This block holds two live contacts and their cable lugs above an earthed steel bracket. Two are used in each meter socket, so 120,000 a year.

Take the middle of its base as datum, x outward, y up the wall.

- **Bracket:** M6 threads at (0, ±10). Slots 2.5 x 12.5 mm, long in y, at (-13, ±36).
- **Lugs:** feet 38 wide rest 56.5 above the base, each held by an M6 screw from below at (0, ±36). Each foot runs outward at 45°, away from the middle. From 31 mm out, the lug's body hangs 28 below the foot.
- **Screws:** all four run in steel sleeves, 14 mm barrel and 18 mm flange, length to suit you, with 14 mm washers.
- **Neutral bar:** its side is at x = -18.5.

Tightening a cable puts 28 N m on a lug, in either direction. Plugging in the meter pushes 225 N down on the block. Outdoors in a box, up to 55 °C plus the heat of 200 A.

Live metal has to stand on this part for decades, warm, and not burn. Glass-filled, flame-retardant PBT does that, and it can be moulded round the sleeves.

The height would make a solid block sink and cool slowly, so it is cored. Two pockets from below give each jaw screw its room under a 3 mm roof. A well from above, 42 mm long, takes the fixing screws down to a 3 mm floor. Walls and ribs draft 1° along one line of draw.

A lug would turn about its single screw. A rib at each side of its foot, 4 mm high and 38.5 apart, stops it. The outer gusset stands 28 mm from the screw and takes 28 N m / 28 mm = 1.0 kN, so each rib has two gussets and a small root radius. This is the part's most loaded spot, to be proved by test.

Two keys, 2 x 12 mm, drop into the bracket's slots and take the turning load off the fixing screws.

The part in CadQuery (millimetres):

```python
"""Insulating block."""

import math

import cadquery as cq

T = 1.5
BOSS_H = 4.5
WASHER_D = 14
JAW_Y = 36
JAW_TOP = 114
JAW_H = 37
LUG_W = 36
LUG_L = 38
FOOT_T = 6
LUG_OUT = 49
LUG_ANGLE = 45
BRACKET_H = 8.5
BRACKET_Z = BOSS_H + T + BRACKET_H
BLOCK_H = JAW_TOP - JAW_H - FOOT_T - BRACKET_Z
WALL, DRAFT, ROOT_R, CORNER_R, BLOCK_W, PAD_L = 3, 1, 1, 2, 27, LUG_OUT - LUG_W / 2 - 1
RIB_H, RIB_L, RIB_T, RIB_R, GUSSET_L, GUSSET_PITCH = 4, 20, 4, 0.4, 8.5, 8
WELL_L, WELL_WALL, FIXINGS = 42, 2, [(0, -10), (0, 10)]
KEY_L, KEY_H, KEY_X, KEY_PLAY = 12, 3, -13, 0.25
SLEEVE_D = WASHER_D
SEATS = [(0, -JAW_Y), (0, JAW_Y)]
SEAT_W = LUG_L + 2 * KEY_PLAY


def seat_plan(inset=0):
    """Corners of the pad under the +Y jaw seat, from the well round to the back."""
    c = math.cos(math.radians(LUG_ANGLE))
    front = PAD_L - inset
    side = SEAT_W / 2 + GUSSET_L + CORNER_R - inset
    back, low = inset - BLOCK_W / 2, WELL_L / 2 + inset
    near_x, near_y = (front + side) * c, JAW_Y + (front - side) * c
    far_x, far_y = (front - side) * c, JAW_Y + (front + side) * c
    return [
        (near_x - near_y + low, low),
        (near_x, near_y),
        (far_x, far_y),
        (back, far_y - far_x + back),
    ]


def rounded(points):
    return cq.Sketch().polygon([*points, points[0]]).vertices().fillet(CORNER_R)


def block_hollow(s):
    """The pocket under one jaw seat."""
    points = seat_plan(WALL) + [(WALL - BLOCK_W / 2, WELL_L / 2 + WALL)]
    return (
        cq.Workplane("XY", origin=(0, 0, BLOCK_H - WALL))
        .placeSketch(rounded([(x, s * y) for x, y in points][::s]))
        .extrude(WALL - BLOCK_H, taper=-DRAFT)
        .faces(">Z")
        .edges()
        .fillet(ROOT_R)
    )


half = [(BLOCK_W / 2, WELL_L / 2)] + seat_plan()
block = (
    cq.Workplane("XY", origin=(0, 0, BLOCK_H))
    .placeSketch(rounded(half + [(x, -y) for x, y in reversed(half)]))
    .extrude(-BLOCK_H, taper=-DRAFT)
)
for s in (-1, 1):
    block = block.cut(block_hollow(s))

# well for the fixing screws
well = (
    cq.Workplane("XY", origin=(0, 0, BLOCK_H))
    .placeSketch(cq.Sketch().rect(BLOCK_W - 2 * WELL_WALL, WELL_L).vertices().fillet(WALL))
    .extrude(WALL - BLOCK_H, taper=DRAFT)
    .faces("<Z")
    .edges()
    .fillet(ROOT_R)
)
block = block.cut(well)

# a rib on two gussets at each side of a lug's foot takes the tightening torque
ribs = (
    cq.Sketch()
    .push([(PAD_L - RIB_L / 2, s * (SEAT_W + RIB_T) / 2) for s in (-1, 1)])
    .rect(RIB_L, RIB_T)
    .push([
        (PAD_L - RIB_T / 2 - i * GUSSET_PITCH, s * (SEAT_W + GUSSET_L) / 2)
        for i in (0, 1)
        for s in (-1, 1)
    ])
    .rect(RIB_T, GUSSET_L)
    .reset()
    .clean()
)
for s in (-1, 1):
    block = block.union(
        cq.Workplane("XY", origin=(0, s * JAW_Y, BLOCK_H))
        .transformed(rotate=(0, 0, s * LUG_ANGLE))
        .placeSketch(ribs)
        .extrude(RIB_H, taper=DRAFT)
    )
block = (
    block.edges()
    .filter(lambda e: abs(e.Center().z - BLOCK_H) < 0.1 and abs(e.Length() - RIB_L) < 0.01)
    .fillet(RIB_R)
)

# keys into the bracket
keys = (
    cq.Workplane("XY")
    .pushPoints([(KEY_X, -JAW_Y), (KEY_X, JAW_Y)])
    .rect(WELL_WALL, KEY_L)
    .extrude(-KEY_H)
)
block = block.union(keys)

result = (
    block.copyWorkplane(cq.Workplane("XY", origin=(0, 0, BLOCK_H)))
    .pushPoints(FIXINGS + SEATS)
    .hole(SLEEVE_D)
)
```
